We need the member that closes the back of a benchtop press frame, one at the bottom and one at the top; a single design should serve both. Four a year.

Measure from its left end. The frame is 600 mm wide and built of 20 mm square members with 6 mm slots. Corner posts meet the rail with their axes at 10 and 590 mm; their end cores are tapped M5, 14 deep. Side members butt against its front face at both ends.

At the top, brackets hang from the underside at 95, 300 and 505 mm and must shift a few millimetres for squaring. They bring down at most about 50 N in all, mostly at the outer two. At the bottom, valve gear hangs on the front and back faces, and the outer face lies on the bench, so nothing may stand proud of it. Clean, dry room.

The brackets under this rail must be adjustable, and only four rails are made a year. So it is a 600 mm length of anodised 20 mm slotted profile in 6063-T6, sawn to length. The slots take nuts anywhere along all four faces, and the two loaded brackets hang only 85 mm from the posts.

The only machining is for the post screws, at 10 mm from each end. A 5.5 mm hole goes right through. From the outer face an 8.8 mm counterbore opens the slot's lips and stops 6 mm deep, at the slot's floor. An M5 head, 5 high, then lies 1 mm below the face, so the rail sits flat on the bench. A 25 mm screw passes the remaining 14 mm and leaves 11 mm in the post.

Both holes are on the same face and symmetrical. Turned over, the bottom rail becomes the top one.

The part in FreeCAD (millimetres):

```python
"""Rear rail, drawn along z from its left end, with its outer face at +x."""

import FreeCAD as App
import Part
from FreeCAD import Vector

RIGHT, UP = Vector(1, 0, 0), Vector(0, 0, 1)
CLEAR = {3: 3.4, 4: 4.5, 5: 5.5, 10: 10.5}
WIDTH = 600
PROFILE, PROFILE_R, CORE = 20, 1, 4.2
SLOT, LIP, SLOT_DEEP, SLOT_WIDE, SLOT_FLOOR = 6.2, 1.6, 6, 12, 5.8
HALF = PROFILE / 2
POST_SINK = 8.8

length = WIDTH
posts = [HALF, WIDTH - HALF]

part = Part.makeBox(PROFILE, PROFILE, length, Vector(-HALF, -HALF, 0))
part = part.makeFillet(PROFILE_R, [e for e in part.Edges if abs(e.CenterOfMass.z - length / 2) < 0.01])

knee = HALF - SLOT_DEEP + (SLOT_WIDE - SLOT_FLOOR) / 2
flank = [(SLOT_FLOOR / 2, HALF - SLOT_DEEP), (SLOT_WIDE / 2, knee), (SLOT_WIDE / 2, HALF - LIP), (SLOT / 2, HALF - LIP), (SLOT / 2, HALF)]
points = [Vector(x, y, 0) for x, y in flank] + [Vector(-x, y, 0) for x, y in reversed(flank)]
slot = Part.Face(Part.makePolygon(points + points[:1])).extrude(UP * length)

cuts = [slot.rotated(Vector(0, 0, 0), UP, angle) for angle in (0, 90, 180, 270)]
cuts.append(Part.makeCylinder(CORE / 2, length))
for tool in cuts:
    part = part.cut(tool)

for z in posts:
    part = part.cut(Part.makeCylinder(CLEAR[5] / 2, PROFILE, Vector(-HALF, 0, z), RIGHT))
    part = part.cut(Part.makeCylinder(POST_SINK / 2, SLOT_DEEP, Vector(HALF - SLOT_DEEP, 0, z), RIGHT))

result = part.removeSplitter()
Part.show(result)
```
